- Closes the openings in the top of a toy quadcopter's body, above its circuit board. It must stay on in a tumble, yet come off by hand.
- Datum: body centre at the shells' seam, z up, nose at -y.
- It lies on the upper shell's curved crown: z 28.8 at the middle, 15.8 at y -62 and 20 at y 68.
- Openings to hide: up to x ±17.7 from y -52 to 57; one 26 mm wide from y -68 to -58; one 24 mm wide from y 63 to 67.
- A bridge of the shell crosses the main opening from y -8 to -1.
- Two beads, 1 mm wide, stand 0.4 mm out of the crown, one along each side from y -58 to 68. Their inner edges are at x ±16.1 at y -58, ±19.7 at y -48, ±23.2 at y -10 and ±15.9 at y 68.
- The shell offers four ledges at y ±24, with inner edges at x ±17 and undersides at z 15.
- It carries no load but handling and knocks, down to 0 °C.
- Yearly need: 50,000.

The ledges are made for a cover that snaps on, so the material must flex repeatedly. Moulded PP does, and at 0.85 mm thick the cover stays light. Its skin follows the crown 0.05 mm above it and runs from the nose nearly to the tail, which hides all the openings in one sweep. Its edge has to pass inside the shell's beads, which stand 0.35 mm higher than the skin's underside. With a half width of 17 mm at y -56 it would reach x ±16.6 at y -58, 0.5 mm over their front ends, and the nose end couldn't seat. The outline is therefore 16.2 mm there: it reaches x ±15.8 at y -58, clears the beads by about 0.3 mm and still overlaps the main opening by about 1 mm.

Four hooks reach down to the ledges. Each is 6 mm wide and about 1.3 mm thick at its root, with 8.4 mm of free length and a barb that overlaps the ledge by 0.6 mm. Snapping in strains it by 1.5 x 1.3 x 0.6 / 8.4² = 1.7%, which PP takes many times. The barb's back is steep but not square, so the cover releases when prised up at one end.

The hooks hold it down and sideways. Two cheeks astride the shell's bridge hold it fore and aft.

The part in build123d (millimetres):

```python
"""Top cover."""

import math
from functools import cache
from build123d import *

FINE_DRAFT = 0.6
PLAY = 0.1
HULL = [(-73.5, 20.6, 5.8, 17.2), (-62, 23.6, 15.8, 18.3), (-48, 26.8, 22.8, 19.1), (-30, 29.6, 27.2, 19.6), (-10, 31, 28.8, 19.8), (10, 31, 28.8, 19.8),
        (30, 30, 27.8, 19.6), (47, 28, 25.7, 18.8), (60, 25.5, 23, 17), (68, 23, 20, 14.5), (72.5, 20, 16.3, 11.5), (75, 16, 11.5, 8)]
FLANK_LEAN, SHOULDER = 0.94, 1.2  # fullness of the hull's section
COVER = [(13.6, -71.6), (16.2, -56), (19.6, -38), (20.8, -10), (20.5, 16), (18.8, 42), (16.5, 58), (14.2, 68.5)]  # half width, y; it passes inside the front ends of the shell's beads
COVER_GAP, COVER_WALL = 0.05, 0.85
BRIDGE = 7
BRIDGE_Y = -4.5
HOOK_X, HOOK_Y, HOOK_WIDE, HOOK_THICK, HOOK_ROOT, CATCH_Z, BARB, BARB_FALL = 16.9, 24, 6, 1.2, 23, 15, 0.6, 0.3
CHEEK = (10, 0.9)
CHEEK_Z = 26.5


def lean(high, angle):
    return abs(high) * math.tan(math.radians(angle))


HOOKS = [(way, y) for way in (1, -1) for y in (HOOK_Y, -HOOK_Y)]


def level(z):
    return Plane.XY.offset(z)


def square_post(places, size, z0, z1, taper=FINE_DRAFT, mode=Mode.ADD):
    """Ribs or pockets of that size at z0, narrowing toward z1 by the taper."""
    less = 2 * lean(z1 - z0, taper)
    ends = [[Wire.make_rect(size[0] - k, size[1] - k, Plane((x, y, z))) for z, k in ((z0, 0), (z1, less))] for x, y in places]
    add([Solid.make_loft(pair, ruled=True) for pair in ends], mode=mode)


def arch(y, half, high):
    """Half of the hull's section, from seam to seam."""
    poles = [(half, 0), (FLANK_LEAN * half, SHOULDER * high), (half, high), (-half, high), (-FLANK_LEAN * half, SHOULDER * high), (-half, 0)]
    return Edge.make_bezier(*[Vector(x, y, z) for x, z in poles])


@cache
def hull(side, inset):
    sections = []
    for k, row in enumerate(HULL):
        before, after = HULL[max(k - 1, 0)], HULL[min(k + 1, len(HULL) - 1)]
        half, high = (row[i] - inset * math.hypot(1, (after[i] - before[i]) / (after[0] - before[0])) for i in (1, 2 if side > 0 else 3))
        curve = arch(row[0], half, side * high)
        sections.append(Wire([curve, Edge.make_line(curve @ 1, curve @ 0)]))
    return Solid.make_loft(sections)


def cover_hook():
    """A hook on the +x side. The steep back of its barb lets go when the cover is prised up at one end, with 5 to 10 N."""
    tip, back = HOOK_X + PLAY + BARB, HOOK_X - HOOK_THICK
    with BuildPart() as hook:
        with BuildSketch(Plane.XZ):
            Polygon((back - 0.2, 30), (back + 0.1, CATCH_Z - 2.5), (HOOK_X - 0.1, CATCH_Z - 2.5), (tip, CATCH_Z - 2 * BARB_FALL), (tip, CATCH_Z - BARB_FALL),
                    (HOOK_X, CATCH_Z), (HOOK_X, HOOK_ROOT), (tip, HOOK_ROOT), (tip + 0.1, 30), align=None)
        extrude(amount=HOOK_WIDE, both=True)
        square_post([(HOOK_X, 0)], (6, HOOK_WIDE), 30, CATCH_Z - 3, mode=Mode.INTERSECT)
    return hook.part


@cache
def make_top_cover():
    with BuildPart() as hooks:
        add([Pos(0, y, 0) * Rot(0, 0, 90 - 90 * way) * cover_hook() for way, y in HOOKS])
        cheeks = [(0, BRIDGE_Y + way * (BRIDGE + CHEEK[1] + PLAY) / 2) for way in (1, -1)]  # they hold the cover fore and aft
        square_post(cheeks, CHEEK, CHEEK_Z, 30, -FINE_DRAFT)
        add(hull(1, -COVER_GAP - COVER_WALL / 2), mode=Mode.INTERSECT)
    with BuildPart() as cover:
        with BuildSketch(level(2)) as plan:
            with BuildLine():
                right = Spline(*COVER)
                left = Spline(*[(-x, y) for x, y in COVER])
                Line(right @ 0, left @ 0)
                SagittaArc(left @ 1, right @ 1, 1.5)
            make_face()
            fillet(plan.vertices(), 2)
        extrude(amount=32, dir=(0, 0, 1))
        add(hull(1, -COVER_GAP - COVER_WALL), mode=Mode.INTERSECT)
        add(hull(1, -COVER_GAP), mode=Mode.SUBTRACT)
        add(hooks.part)
    return cover.part


result = make_top_cover()
```
